- Links the right ankle pivot of an exoskeleton to a plate under the wearer's foot, inside an ordinary shoe.
- Datum: the pivot, x forward, y inward, z up. The strut above and the ankle housing slope inward on the way down, by 6 degrees; the sole must be level.
- Ankle housing: a 4.3 mm slot with its roof at z = 11.2, ending at x = 17; an 8 mm pivot journal. Two sprung balls bear at x = -11 and 11, level with the pivot when the foot is square. The foot must stop against the roof at 25 degrees toe-up.
- The ankle bone needs room; lower down, the wearer's heel starts at y = 28.
- The shoe's floor is at z = -80. A plastic insert lies on top, up to z = -72, with M4 screws at x = -48 and 89 on the line y = 60.
- Load: 700 N under the toe at x = 98.
- Sweat and damp.
- Five a year.

There are only 8 mm under the heel, half of them for the insert, so the plate is 4 mm thick. Where it leaves the upright strip, 16 mm ahead of the pivot, it is about 29 mm wide. There the toe load gives 700 x 82 = 57 N m, or roughly 750 MPa, and an estimated 1,000 at the corner. That calls for 420 stainless hardened to about 45 HRC, which yields near 1,250 and stands sweat.

It is laser-cut and bent while annealed, then drilled, tapped M4 for the insert's screws, hardened and tempered, and the pivot bore is ground last.

Three bends shape it. The first, of 39 degrees, and the second, of 45, step the strip 25 mm inward under the ankle bone; their 6 degree difference takes out the strut's lean. The third turns it under the foot, where it runs 152 mm from heel to ball. The strip widens from 23 to 32 mm on the way down.

The head has flat lands for the balls, and a horn that meets the slot's roof at 25 degrees.

The part in CadQuery (millimetres):

```python
"""Right stirrup, drawn with z along the strut, so that its sole lies 6 degrees out of level."""

import math
import cadquery as cq

LEG_CANT = 6  # the strut slopes inward on its way down to the ankle
ANKLE_RANGE = (-3, 25)
ANKLE_ROOF = 11.2
ANKLE_PIN_D = 8
STIRRUP_T, STIRRUP_W, STIRRUP_BOSS, STIRRUP_BEND, STIRRUP_NECK = 4, 23, 7, 7.5, -14
CRANK, CRANK_ANGLE, CRANK_Z = 25, 45, -21  # the stirrup steps in under the ankle bone, to lie against the heel
STIRRUP_HEEL_W, STIRRUP_BLEND = 32, 15  # and widens there, toward its sole plate
HORN_ROOT, HORN_FROM, HORN_TO = 16, 18, 21
SOLE_Z = -72
INSERT_T = 4
FOOT_OFF = 60  # ankle to the foot's centre line, from which y in the two lists below is measured
SOLE_PLATE = [(STIRRUP_HEEL_W / 2, -11, 15), (98, -5, 4), (98, 5, 4), (16, 18, 40), (-54, 5, 4), (-54, -5, 4), (-STIRRUP_HEEL_W / 2, -7, 18)]  # the stirrup's foot runs from heel to ball, and carries the ankle's moment
FOOT_SCREWS = [(-48, 0), (89, 0)]  # tapped M4, drawn at the thread's full diameter


def sin(degrees):
    return math.sin(math.radians(degrees))


def cos(degrees):
    return math.cos(math.radians(degrees))


def tan(degrees):
    return math.tan(math.radians(degrees))


def rounded(corners):
    """A sketch from corners (x, y) or (x, y, radius)."""
    sketch = cq.Sketch().polygon([c[:2] for c in (*corners, corners[0])])
    for x, y, radius in (c for c in corners if len(c) == 3):
        sketch = sketch.reset().vertices(cq.selectors.NearestToPointSelector((x, y, 0))).fillet(radius)
    return sketch.reset()


STIRRUP_TOP = SOLE_Z - INSERT_T  # upper face of the stirrup's foot
SOLE_BOTTOM, STIRRUP_R = STIRRUP_TOP - STIRRUP_T, STIRRUP_BEND + STIRRUP_T / 2
SOLE = cq.Plane((0, 0, 0), (1, 0, 0), (0, sin(LEG_CANT), cos(LEG_CANT)))  # from the right stirrup's head: the first bend takes out the leg's cant, so that the sole is level
STIRRUP_BENDS = (CRANK_ANGLE - LEG_CANT, -CRANK_ANGLE, 90)
CRANK_FROM = (-CRANK_Z * sin(LEG_CANT), CRANK_Z * cos(LEG_CANT))
STIRRUP_CORNERS = [CRANK_FROM, (CRANK, CRANK_FROM[1] - (CRANK - CRANK_FROM[0]) / tan(CRANK_ANGLE)), (CRANK, STIRRUP_TOP - STIRRUP_T / 2)]  # of the strip's middle, in the sole's y and z
STIRRUP_BEND_Z, STIRRUP_BEND_Y = CRANK_Z + STIRRUP_R * tan(STIRRUP_BENDS[0] / 2), CRANK + STIRRUP_R  # where the first bend starts and the last ends
FLANK_TOP, FLANK_BOTTOM = STIRRUP_CORNERS[1][1] - STIRRUP_R * tan(CRANK_ANGLE / 2), STIRRUP_CORNERS[2][1] + STIRRUP_R  # the straight between the last two bends


def stirrup_head():
    """In x and z, down to the first bend. The lands carry the balls; the front horn meets the slot's roof at the end of the swing."""
    horn = [(x, (ANKLE_ROOF - x * sin(ANKLE_RANGE[1])) / cos(ANKLE_RANGE[1])) for x in (HORN_FROM, HORN_TO)]
    side = [(HORN_ROOT, 0), *horn, (STIRRUP_W / 2, STIRRUP_NECK, 10), (STIRRUP_W / 2, STIRRUP_BEND_Z)]
    return (
        cq.Workplane("XZ", origin=(0, STIRRUP_T / 2, 0))
        .placeSketch(rounded(side + [(-c[0], *c[1:]) for c in reversed(side)]))
        .extrude(STIRRUP_T)
        .moveTo(0, 0)
        .circle(STIRRUP_BOSS)
        .extrude(STIRRUP_T)
        .moveTo(0, 0)
        .circle(ANKLE_PIN_D / 2)
        .cutBlind(STIRRUP_T)
    )


def stirrup_strip(top, bottom):
    """In x and the sole's z; it widens between the last two bends."""
    side = [(STIRRUP_W / 2, top), (STIRRUP_W / 2, FLANK_TOP - STIRRUP_T, STIRRUP_BLEND), (STIRRUP_HEEL_W / 2, FLANK_BOTTOM + STIRRUP_T, STIRRUP_BLEND), (STIRRUP_HEEL_W / 2, bottom)]
    return rounded(side + [(-c[0], *c[1:]) for c in reversed(side)])


def stirrup_foot():
    """In the sole's x and y, from the last bend inward."""
    outline = rounded([(-STIRRUP_HEEL_W / 2, STIRRUP_BEND_Y), (STIRRUP_HEEL_W / 2, STIRRUP_BEND_Y), *[(x, FOOT_OFF + y, r) for x, y, r in SOLE_PLATE]])
    return (
        cq.Workplane(SOLE)
        .workplane(offset=SOLE_BOTTOM)
        .placeSketch(outline)
        .extrude(STIRRUP_T)
        .pushPoints([(x, FOOT_OFF + y) for x, y in FOOT_SCREWS])
        .circle(4 / 2)
        .cutBlind(STIRRUP_T)
    )


start = STIRRUP_BEND_Z + 0.3
corners = [SOLE.toWorldCoords((0, y, z)) for y, z in (*STIRRUP_CORNERS, (STIRRUP_BEND_Y + 1, STIRRUP_CORNERS[-1][1]))]
path = cq.Wire.makePolygon([cq.Vector(0, 0, start), *corners]).fillet(STIRRUP_R)
flank = (
    cq.Workplane(SOLE)
    .transformed(rotate=(90, 0, 0), offset=(0, FOOT_OFF, 0))
    .placeSketch(stirrup_strip(0, 2 * SOLE_BOTTOM))
    .extrude(2 * FOOT_OFF)
)

result = (
    cq.Workplane("XY", origin=(0, 0, start))
    .rect(STIRRUP_HEEL_W, STIRRUP_T)
    .sweep(cq.Workplane(obj=path))
    .intersect(flank)
    .union(stirrup_head())
    .union(stirrup_foot())
)
```
